- Housing of a tilting inspection camera; closes against a metal side plate that carries the insides. Drip-proof.
- Origin: tilt axis at the plate's inner face; x back, y up, depth away from the plate.
- Plate: x −60.5 to 68, y −50 to 53, plus a chin down to y −87 from x −60.5 to 0. A 2 mm foam gasket lies between.
- Five 2.9 mm tapping screws at (−51, 46.5), (61.5, 46.5), (61.5, −43.5), (−6.5, −80.5), (−51, −42).
- Zoom camera: x −54 to 36, 60 high, 50 wide, centred 38 deep. Beyond it a power board: x −38 to 36, y −28 to 22, up to 76 deep with its parts.
- Front: round glass 55 × 2 at y 0, depth 38; glass 66 × 22 × 2 at y −68, depth 40. Thin panels screw over both.
- Behind the lower glass, at y −68: rangefinder 20 high and 12 wide at depth 64, two 18 mm lamps at depths 41 and 17. A 3 mm light pipe passes the front at y 35, depth 31.
- Battery 19 × 37 × 68 mm, 100 g, reached from the side opposite the plate under a 114 × 96 mm cover. A foam pad on the cover, 2.2 mm thick as fitted, presses on it.
- Back wall, at depth 38: 21 × 15 mm snap-in switch at y 36, for a cut-out of 19 × 12.7 mm; 8 mm charging socket at y −35.
- 130 a year.

Openings face four ways: to the plate, to the side cover, to the front and to the back. A mould would need several slides, which 130 a year doesn't repay, so the shell is printed in PA12 powder and painted.

It is a tub 80 mm deep that lifts off the plate and leaves the insides standing. Walls are 2.5 mm. The front is 5.5 mm, because the glass seats take 2.3 mm and need a ledge behind them.

The five screw bosses stand 1.35 mm above the rim. They land on the plate and set the foam's squeeze, so a hard turn of the screw can't crush it. Round the side opening a recess 1.35 mm deep does the same for the cover's gasket.

The battery slides into a bay with walls of 2 mm or more and 0.3 mm of room each side. Its floor keeps the pack off the plate, and its walls keep it off the electronics beside it. They stop 18 mm short of the pack's outer end, which leaves room for its leads. Cover screws get holes for metal inserts, since that cover comes off for service; the other screws cut their own thread.

The model, in build123d:

```python
"""Camera shell. z points toward the plate, whose inner face is z = 0, so a depth in the brief is -z here."""

from build123d import *

X = Vector(1, 0, 0)
Z = Vector(0, 0, 1)
ON_FLOOR = (Align.CENTER, Align.CENTER, Align.MIN)
CLAMP_PLAY = 0.3
SHELL_W = 80
SHELL_WALL = 2.5
SHELL_FRONT_WALL = 5.5
CASE_FRONT, CASE_BACK, CASE_TOP, CASE_BOTTOM, CHIN_BACK, CHIN_BOTTOM, CASE_CORNER = -60.5, 68, 53, -50, 0, -87, 5
LENS_Z = -38
APERTURE_D = 48
WINDOW_D = 55
GLASS_T = 2
CHIN_Y = -68
CHIN_GLASS = (66, 22)
RANGER_Z = -64
LAMP_ZS = (-41, -17)
LAMP_D = 18
PANEL_SCREW_ZS = (-74, -6)
LENS_PANEL_SCREWS, CHIN_PANEL_SCREWS = (-38, 46), (-82.7, -53.3)
SHELL_SCREWS = ((-51, 46.5), (61.5, 46.5), (61.5, -43.5), (-6.5, -80.5), (-51, -42))
HATCH, GASKET_W, GASKET_T, GASKET_FITTED = ((-38.5, 61), (-33, 33)), 4, 2, 1.35  # gaskets of closed-cell foam
COVER_SCREWS = [(-35, 41.5), (-40, -41.5), (56, 41.5), (56, -41.5)]  # the first is out of line, so that the cover fits one way only
RANGER = (42, 20, 12)
PACK = (19, 37, 68)
PACK_X = 50.5
PAD_FITTED = 2.2
SWITCH_Y, SWITCH_HOLE = 36, (19, 12.7)
JACK_Y = -35
JACK_D = 8
PIPE_HOLE = 3.2
CAMERA_PIPE_AT = (-31, 35)


def rod(at, way, d, length, mode=Mode.ADD):
    with Locations(Plane(Vector(at), z_dir=way)):
        Cylinder(d / 2, length, align=ON_FLOOR, mode=mode)


def block(xs, ys, zs, mode=Mode.ADD):
    with Locations((sum(xs) / 2, sum(ys) / 2, sum(zs) / 2)):
        Box(*(abs(b - a) for a, b in (xs, ys, zs)), mode=mode)


def rounded(points, plane=Plane.XY):
    """A polygon of (x, y, corner radius) points."""
    with BuildSketch() as outline:
        Polygon(*[p[:2] for p in points], align=None)
        for x, y, r in points:
            if r:
                fillet(outline.vertices().sort_by_distance((x, y, 0))[0], r)
    return plane * outline.sketch


def oblong(xs, ys, r, plane=Plane.XY):
    return rounded([(xs[0], ys[0], r), (xs[1], ys[0], r), (xs[1], ys[1], r), (xs[0], ys[1], r)], plane)


def span(middle, size):
    return middle - size / 2, middle + size / 2


def case_outline(z, wall=0.0, front_wall=0.0):
    front, back, top, bottom = CASE_FRONT + front_wall, CASE_BACK - wall, CASE_TOP - wall, CASE_BOTTOM + wall
    chin_back, chin_bottom, r = CHIN_BACK - wall, CHIN_BOTTOM + wall, CASE_CORNER - wall
    return rounded([(front, chin_bottom, 1), (chin_back, chin_bottom, r), (chin_back, bottom, CASE_CORNER + wall), (back, bottom, r), (back, top, r), (front, top, 1)], Plane.XY.offset(z))


def hatch_outline(z, more=0.0):
    return oblong(*((a - more, b + more) for a, b in HATCH), 2 + more, Plane.XY.offset(z))


inside, front = SHELL_WALL - SHELL_W, CASE_FRONT + SHELL_FRONT_WALL
pack_x, pack_y, pack_floor = span(PACK_X, PACK[0] + 0.6), span(0, PACK[1] + 0.6), PAD_FITTED - SHELL_W + PACK[2]
with BuildPart() as shell:
    extrude(case_outline(-SHELL_W), SHELL_W - GASKET_FITTED, dir=Z)
    chamfer(shell.edges().group_by(Axis.Z)[0], 0.8)
    extrude(case_outline(inside, SHELL_WALL, SHELL_FRONT_WALL), -inside, dir=Z, mode=Mode.SUBTRACT)
    for x, y in SHELL_SCREWS:  # the bosses stand proud of the rim, and set the gasket's squeeze
        rod((x, y, -GASKET_T - 0.5), -Z, 9, 11)
        rod((x, y, 0), -Z, 7, GASKET_T + 0.5)
        rod((x, y, 0), -Z, 2.3, 10.5, Mode.SUBTRACT)
    for x, y in COVER_SCREWS:
        rod((x, y, -SHELL_W), Z, 9, 8)
        rod((x, y, -SHELL_W), Z, 4, 6, Mode.SUBTRACT)
    # battery bay
    block((pack_x[0] - 2, CASE_BACK - 1), (pack_y[0] - 2, pack_y[1] + 2), (pack_floor - 50, pack_floor + 2))
    block(pack_x, pack_y, (-SHELL_W / 1.2, pack_floor), Mode.SUBTRACT)
    extrude(hatch_outline(-SHELL_W), SHELL_WALL, dir=Z, mode=Mode.SUBTRACT)
    extrude(hatch_outline(-SHELL_W, GASKET_W + 0.4), GASKET_FITTED, dir=Z, mode=Mode.SUBTRACT)
    # windows
    rod((CASE_FRONT, 0, LENS_Z), X, APERTURE_D, SHELL_FRONT_WALL, Mode.SUBTRACT)
    rod((CASE_FRONT, 0, LENS_Z), X, WINDOW_D + 1, GLASS_T + 0.3, Mode.SUBTRACT)
    block((CASE_FRONT, CASE_FRONT + GLASS_T + 0.3), span(CHIN_Y, CHIN_GLASS[1] + 1), span(-SHELL_W / 2, CHIN_GLASS[0] + 1), Mode.SUBTRACT)
    block((CASE_FRONT, front), span(CHIN_Y, RANGER[1] - 2), span(RANGER_Z, RANGER[2]), Mode.SUBTRACT)
    for z in LAMP_ZS:
        rod((CASE_FRONT, CHIN_Y, z), X, LAMP_D - 1, SHELL_FRONT_WALL, Mode.SUBTRACT)
    rod((CASE_FRONT, CAMERA_PIPE_AT[1], CAMERA_PIPE_AT[0]), X, PIPE_HOLE, SHELL_FRONT_WALL, Mode.SUBTRACT)
    for y in LENS_PANEL_SCREWS + CHIN_PANEL_SCREWS:
        for z in PANEL_SCREW_ZS:
            rod((front, y, z), X, 5, 2)
            rod((CASE_FRONT, y, z), X, 1.8, 6, Mode.SUBTRACT)
    block((CASE_BACK - SHELL_WALL, CASE_BACK), span(SWITCH_Y, SWITCH_HOLE[1]), span(LENS_Z, SWITCH_HOLE[0]), Mode.SUBTRACT)
    rod((CASE_BACK, JACK_Y, LENS_Z), -X, JACK_D + CLAMP_PLAY, SHELL_WALL, Mode.SUBTRACT)

result = shell.part
```
